- Holds a chiller's electrics above its propane circuit. Leaking propane sinks, so they must sit above the highest joint, at z 297.
- Datum: x to the right of the cabinet's middle, y back from its front, z up from the bench.
- Hot pipes below reach z 327, and z 319 under the wires that cross at y 32.
- Support: two duct walls, outer faces x ±81.2, tops z 331, rivets at y 64 and 89, z 311. In front of y 40 the walls rise higher, 160 mm apart inside.
- Tank insulation starts at y 162.
- 24 V supply: M3 screws from below at x -67 and -5, y 63 and 137.
- Relay, giving off 4 W through its base: M4 screws at x 23.2 and 70.8, y 67.
- Circuit board: M3 screws at x 15 and 71, y 103 and 147.
- A 16 mm upright hose at x -91, y 138 needs tying.
- Protective earth: M4 studs pressed into 4 mm holes, on top at x 30, y 32 and on the right side at y 125, z 319.
- Wire holders snap into 4.8 mm holes: on top at x -18, y 32 and at x 11 and 72, y 94; on the right side at y 105 and 146, z 319.
- The units weigh 0.4 kg. 1,000 a year.

Height comes first. The tray's top is at z 335, so everything on it sits 38 mm above the highest joint, and its underside clears the hot pipes by 6 mm.

I fold it from 1.9 mm galvanised steel after laser cutting. The load is only 4 N, but the metal also cools the relay: with about 0.036 m² on both faces and 10 W/m² K, 4 W warms it by roughly 4 / (10 × 0.036) ≈ 11 K.

- **Sides.** They turn down 32 mm outside the duct walls, where the rivets can be reached.
- **Length.** The tray runs from y 42, behind the raised walls, to y 155, 7 mm short of the insulation.
- **Ledge.** A tongue 132 mm wide reaches forward to y 23 between the walls. Without it the crossing wires would lie on the hot pipes.
- **Hose.** Two slots in the left side pass a cable tie round it.

The part in build123d (millimetres):

```python
"""Deck."""

from build123d import *

DEPTH = 465
HEIGHT = 420
SIDES = (-1, 1)
T, FRAME_T = 1.21, 1.9  # 18 and 14 gauge
FOOT_H = 15
FLOOR = FOOT_H + FRAME_T
SKIRT = 12
EAVE = HEIGHT - SKIRT
PANEL_W = 160
RAIL_X = PANEL_W / 2 + T + FRAME_T  # outside of the tray's sides
SLIT_Y = 138
M3_CLEAR = 3.4
RIVET_HOLE = 4.1
CLINCH_M4 = 5.4
STANDOFF_D = 4.2
OVERLAY_X = -12.5
OVERLAY_Z = 357
KEY_ROW = -12
DISPLAY_HOLES = [(x, KEY_ROW + y) for x in (-47, 47) for y in (-13.5, 13.5)]
POWER_HOLES = [(x, y) for x in (-28, 28) for y in (-22, 22)]
SUPPLY_HOLES = [(x, y) for x in (-37, 37) for y in (-31, 31)]
RELAY_HOLES = [(-23.8, 0), (23.8, 0)]
DECK_Z = 335
DECK_Y = (42, 155)
LEDGE_W, LEDGE_Y = 132, 23  # the deck's ledge keeps the supply's wires off the hot return bends
SADDLE_HOLE = 4.8
MAINS_X, MAINS_Y, PROBES_X, MOTORS_Y, LEDGE_LANE = 72, 105, 11, 146, 32  # the harnesses' lanes
EARTH_HOLE = 4
SHELF_Z = 177
HOSE = (16, 3)
GLASS = (-RAIL_X - HOSE[0] / 2, SLIT_Y)
X, Y, Z = Vector(1, 0, 0), Vector(0, 1, 0), Vector(0, 0, 1)
FLIP = Rot(180, 0, 0)


def seat(at, facing):
    return Plane(at, z_dir=facing).location


def pattern(place, points, z=0):
    return [place * Pos(x, y, z) for x, y in points]


def behind(seats, stack):
    return [place * Pos(0, 0, -stack) * FLIP for place in seats]


def holder(at, facing, along):
    """A seat whose y lies along the wires."""
    return Plane(at, x_dir=along.cross(facing), z_dir=facing).location


OVERLAY = Pos(OVERLAY_X, 0, OVERLAY_Z) * Rot(90, 0, 0)
BONDS = [("Rear panel", (10, DEPTH, 368), -Y, {"inlet": Z}),
         ("Rear panel", (-32, DEPTH, 368), -Y, {"to deck": X, "to right": X + 2 * Z}),
         ("Rear panel", (-64, DEPTH, 368), -Y, {"to cover": 2 * X + Z, "to left": Z}),
         ("Rear panel", (48, DEPTH, 138), -Y, {"to base": X}),
         ("Base", (90, 440, FLOOR), Z, {"base": -X}),
         ("Deck", (RAIL_X, 125, DECK_Z - 16), X, {"deck": Z, "to compressor": -Z}),
         ("Deck", (30, LEDGE_LANE, DECK_Z), Z, {"to supply": -X, "to controls": X}),
         ("Control panel", (PANEL_W / 2 - T, 14, 341), -X, {"controls": Y}),
         ("Left panel", (-100, 415, EAVE), Z, {"left": Y}),
         ("Right panel", (100, 415, EAVE), Z, {"right": Y}),
         ("Top cover", (-55, 415, HEIGHT - T), -Z, {"cover": X})]
EARTHS = [seat(at, way) * Pos(0, 0, -FRAME_T if sheet in ("Rear panel", "Base", "Deck") else -T) for sheet, at, way, _ in BONDS[:-1]]
SUPPLY, RELAY, POWER = Pos(-36, 100, DECK_Z) * Rot(0, 0, -90), Pos(47, 67, DECK_Z), Pos(43, 125, DECK_Z - FRAME_T)
RELAY_SCREWS = pattern(RELAY, RELAY_HOLES, 3)
SUPPLY_SCREWS = behind(pattern(SUPPLY, SUPPLY_HOLES), FRAME_T)
STANDOFFS = behind(pattern(OVERLAY, DISPLAY_HOLES), 0) + pattern(POWER, POWER_HOLES)
DECK_RIVETS = [seat((s * RAIL_X, y, DECK_Z - 24), s * X) for s in SIDES for y in (64, 89)]
TIES = [Pos(*GLASS, z - 14) for z in (SHELF_Z, DECK_Z)]
SADDLES = {"mains top": holder((RAIL_X, MAINS_Y, DECK_Z - 16), X, Z), "motors top": holder((RAIL_X, MOTORS_Y, DECK_Z - 16), X, Z),
           "ledge": holder((-18, LEDGE_LANE, DECK_Z), Z, X),
           "mains rail": holder((RAIL_X, MAINS_Y, SHELF_Z - 13), X, Z), "fan rail": holder((RAIL_X, 128, SHELF_Z - 13), X, Z),
           **{f"pump {k}": holder((RAIL_X, y, SHELF_Z - 13), X, Y) for k, y in enumerate((370, 275, 180), 1)}}
POSTS = {**{f"{name} post": holder((x, 94, DECK_Z), Z, Y) for name, x in (("mains", MAINS_X), ("probes", PROBES_X))}, "base post": holder((84, 155, FLOOR), Z, Y)}


def block(x, y, z, mode=Mode.ADD):
    """A box between two limits on each axis; a single number is a width about zero."""
    limits = [v if isinstance(v, tuple) else (-v / 2, v / 2) for v in (x, y, z)]
    with Locations(tuple(sum(v) / 2 for v in limits)):
        Box(*[abs(b - a) for a, b in limits], mode=mode)


def holes(d, places, reach=7):
    with Locations(*places):
        Cylinder(d / 2, 2 * reach, mode=Mode.SUBTRACT)


def flange(corner, out, up, width, height, t=T, r=None, relief=False):
    """A square bend and its leg. The sheet runs along `out` to `corner`, the middle of the outside edge, and turns to `up`."""
    outer = (r or t) + t
    plane = Plane(corner, x_dir=out, z_dir=out.cross(up))
    if relief:
        with Locations(plane * Pos(0, t / 2)):
            Box(2 * outer, t, width + 3, mode=Mode.SUBTRACT)
        with Locations(*[plane * Pos(-outer - 0.2, t / 2, s * (width + 1.5) / 2) for s in SIDES]):
            Box(1, t, 1.5, align=(Align.MIN, Align.CENTER, Align.CENTER), mode=Mode.SUBTRACT)
            Cylinder(0.75, t, rotation=(90, 0, 0), mode=Mode.SUBTRACT)
    with BuildPart() as bend:
        with BuildSketch(plane):
            with Locations((-outer, outer)):
                Circle(outer)
                Circle(outer - t, mode=Mode.SUBTRACT)
                Rectangle(outer, outer, align=(Align.MIN, Align.MAX), mode=Mode.INTERSECT)
            with Locations((0, outer)):
                Rectangle(t, height - outer, align=(Align.MAX, Align.MIN))
        extrude(amount=width / 2, both=True)
    add(bend.part)


def channel(z, ends, leg):
    """A level tray whose sides turn down outside the duct walls."""
    block(2 * RAIL_X - 4 * FRAME_T, ends, (z - FRAME_T, z))
    for s in SIDES:
        flange((s * RAIL_X, sum(ends) / 2, z), s * X, -Z, ends[1] - ends[0], leg, FRAME_T)


def tie_slots():
    with Locations(*[tie * Pos(HOSE[0] / 2, s * (HOSE[0] / 2 + 1.25)) for tie in TIES for s in SIDES]):
        Box(6, 2.5, 5, mode=Mode.SUBTRACT)


with BuildPart() as deck:
    channel(DECK_Z, DECK_Y, 32)
    block(LEDGE_W, (LEDGE_Y, DECK_Y[0]), (DECK_Z - FRAME_T, DECK_Z))
    fillet(deck.edges().filter_by(Axis.Z).group_by(Axis.Y)[0], 4)
    holes(M3_CLEAR, SUPPLY_SCREWS)
    holes(CLINCH_M4, RELAY_SCREWS)
    holes(STANDOFF_D, STANDOFFS)
    holes(RIVET_HOLE, DECK_RIVETS)
    holes(EARTH_HOLE, EARTHS)
    holes(SADDLE_HOLE, (SADDLES | POSTS).values())
    tie_slots()

result = deck.part
```
